A linear axis with a 60 mm wide beam stands on two brackets. This is the lower piece of a bracket, between beam and machine table.

- The beam lies flat on it, centred.
- A clamping jaw stands on each side of the beam, 60 mm long and reaching from 30.2 to 48.5 mm off the centre plane.
- Each jaw has two M8 screws, 39.25 mm from the centre plane and 20 mm either side of the bracket's middle. They reach 9 mm below the jaw.
- Between them, each jaw has a 9 mm hole for the customer's M8 bolt into the table.
- The motor's axis is 35.5 mm above the beam's underside, and motor bodies up to 85 mm across must clear the table.
- The axis may stand at most 40 mm higher than it would on the bare table.
- Load: up to 110 kg, when the carriage stands over this bracket, and half of 900 N along the beam.
- Volume: 1,200 a year.

An 85 mm motor reaches 42.5 mm below its axis, so the beam must stand at least 7 mm off the table. The jaw screws reach down 9 mm and must not touch the table. A plate 10 mm thick answers both: it leaves 3 mm under the largest motor and 1 mm under the screw tips.

With flat faces and straight holes, the piece can be sawn from 6061-T6 flat bar, 97 × 60, then drilled, tapped and anodised black. The outline matches the jaws' outer faces and length.

Four M8 threads run right through, so the jaw screws get 9 mm of engagement. Two plain 9 mm holes line up with those in the jaws. The customer's bolts then clamp jaw, plate and table in one stack and can be reached from above.

The model, in OpenSCAD:

```openscad
// Bracket base.

$fn = 96;

clear_8 = 9;  // ISO 273 medium
rail_w = 60;
bracket_w = 97;
bracket_long = 60;
bracket_base = 10;
screw_y = 20;
bracket_x = (rail_w + bracket_w) / 4;
eps = 0.01;

// Vertical holes of diameter d through the base, one at each spot.
module holes(spots, d) {
    for (spot = spots)
        translate([spot[0], spot[1], -bracket_base - eps])
            cylinder(d = d, h = bracket_base + 2 * eps);
}

function bracket_spots(x) = [for (s = [-1, 1]) [x, s * screw_y]];

difference() {
    translate([-bracket_w / 2, -bracket_long / 2, -bracket_base])
        cube([bracket_w, bracket_long, bracket_base]);
    for (s = [-1, 1]) {
        holes(bracket_spots(s * bracket_x), 8);
        holes([[s * bracket_x, 0]], clear_8);
    }
}
```
